Housing for tool electrics and an air valve, carried behind a robot's elbow. Datum: the forearm's roll axis on the flat steel bracket at the box's back; (across, up) in mm.

- Four M5 fixings through the back: (−74.5, 43), (−74.5, −43), (0, −86), (−18, 61). They continue as pillars to the lid.
- Circuit board 76 × 66 mm, centred at (−28, −44), screw holes 66 × 56 mm apart.
- Valve 18 × 66 × 30 mm, screws at (0, 18) and (0, 53).
- Through the back: M12 glands at (−36, 22) and (0, 36), M12 vent at (−70, 6).
- Also needed: an M12 gland on top, and an M20 tool socket in a side wall with room for its cable to bend.
- Splash-proof, flame-retardant, moves with the arm.
- 1,500 a year.

The contents need an open, splash-tight tub with many fixing points, so it is moulded in ABS V0 and drawn straight off its core.

- It measures 125 × 174 mm and is 99 mm deep, which leaves room for the cable behind the tool socket. Walls are 2.5 mm with 1.5° of draft.
- Bosses stand up from the floor, 8 mm for the board and 14 mm for the valve, with cored holes for 2.9 mm tapping screws.
- The four M5 holes, the two gland holes and the vent hole lie in the floor, along the pull, so core pins form them.
- The top gland's hole and the Ø20.2 socket hole lie across the pull. They are drilled afterwards, which saves two slides.
- The pillars clamp the floor to the bracket and carry the lid, so the thin side walls are not squeezed.

CAD program (CadQuery, mm):

```python
"""Valve box. Y is across and Z is up; the forearm's roll axis runs along X at Y 0, Z 250. The back lies on the bracket at X 14, and the box opens toward -X."""

import math
import cadquery as cq


def polar(radius, *angles, about=(0, 0)):
    return [(about[0] + radius * math.cos(math.radians(a)), about[1] + radius * math.sin(math.radians(a))) for a in angles]


def grid(us, vs):
    return [(u, v) for u in us for v in vs]


ELBOW_OFFSET = 250
J4_LINE = (0, ELBOW_OFFSET)
SCREW_HOLE = 5.5
BOX_X = 14
BOX_SEAM = -85
BOX_Y = (-100, 25)
BOX_Z = (150, 324)
BOX_WALL = 2.5
BOX_CORNER = 9
BRACKET_SPOTS, BRACKET_NUT = polar(172 / 2, 150, 210, 270, about=J4_LINE), (-18, 311)
BOX_SPOTS = [*BRACKET_SPOTS, BRACKET_NUT]
GLAND_SPOTS = [(-36, 272), (0, 286)]
BOX_DRAFT, GLAND_HOLE, AIR_OUT_GLAND = 1.5, 12.3, (-17, 0)
TOOL_SOCKET_AT = (-64, 297)
TOOL_SOCKET_HOLE = 20.2
VENT_SPOT = (-70, 256)
BOARD_AT = (-28, 206)
BOARD_BOSS = 8
VALVE_BOSS = 14
BOARD_HOLES = grid((-33, 33), (-28, 28))
BOARD_SPOTS = [(BOARD_AT[0] + u, BOARD_AT[1] + v) for u, v in BOARD_HOLES]
VALVE_SPOTS = grid((0,), (268, 303))


def drafted(inset, height, edge):
    """A block that rises from the seam with draft, its far edge rounded."""
    plan = (
        cq.Sketch()
        .rect(BOX_Y[1] - BOX_Y[0] - 2 * inset, BOX_Z[1] - BOX_Z[0] - 2 * inset)
        .vertices()
        .fillet(BOX_CORNER - inset)
    )
    return (
        cq.Workplane("YZ", origin=(BOX_SEAM, sum(BOX_Y) / 2, sum(BOX_Z) / 2))
        .placeSketch(plan)
        .extrude(height, taper=BOX_DRAFT)
        .faces(">X")
        .edges()
        .fillet(edge)
    )


def spun(profile, level, spots):
    """Round pieces along X at the spots, from points (diameter, height above the level)."""
    piece = (
        cq.Workplane("XZ")
        .polyline([(d / 2, z) for d, z in profile])
        .close()
        .revolve(360, (0, 0, 0), (0, 1, 0))
        .val()
    )
    return (
        cq.Workplane("YZ", origin=(level, 0, 0))
        .pushPoints(spots)
        .eachpoint(lambda loc: piece.moved(loc), True)
    )


def pins(d, spots):
    """Core pins that run through the back wall, under its outer face."""
    depth = BOX_WALL + 1
    return spun([(0, 0), (d, 0), (d + 0.04 * depth, -depth), (0, -depth)], BOX_X, spots)


def bosses(height, spots):
    """Screw bosses on the inside of the back wall."""
    profile = [(0, 1), (6.4, 1), (5.8, -height), (2.4, -height), (2.1, 0), (0, 0)]
    return spun(profile, BOX_X - BOX_WALL, spots)


depth = BOX_X - BOX_SEAM
box = (
    drafted(0, depth, 4)
    .cut(drafted(BOX_WALL, depth - BOX_WALL, 1.5))
    .union(bosses(BOARD_BOSS, BOARD_SPOTS))
    .union(bosses(VALVE_BOSS, VALVE_SPOTS))
    .cut(pins(SCREW_HOLE, BOX_SPOTS))
    .cut(pins(GLAND_HOLE, [*GLAND_SPOTS, VENT_SPOT]))
)

# Holes square to the drafted outside of the top and side walls
slope = math.tan(math.radians(BOX_DRAFT))
x, y = AIR_OUT_GLAND
top = cq.Plane((x, y, BOX_Z[1] - (x - BOX_SEAM) * slope), (1, 0, -slope), (slope, 0, 1))
x, z = TOOL_SOCKET_AT
side = cq.Plane((x, BOX_Y[1] - (x - BOX_SEAM) * slope, z), (1, -slope, 0), (slope, 1, 0))
for place, d in ((top, GLAND_HOLE), (side, TOOL_SOCKET_HOLE)):
    box = box.cut(cq.Workplane(place).circle(d / 2).extrude(-(BOX_WALL + 1)))

result = box
```
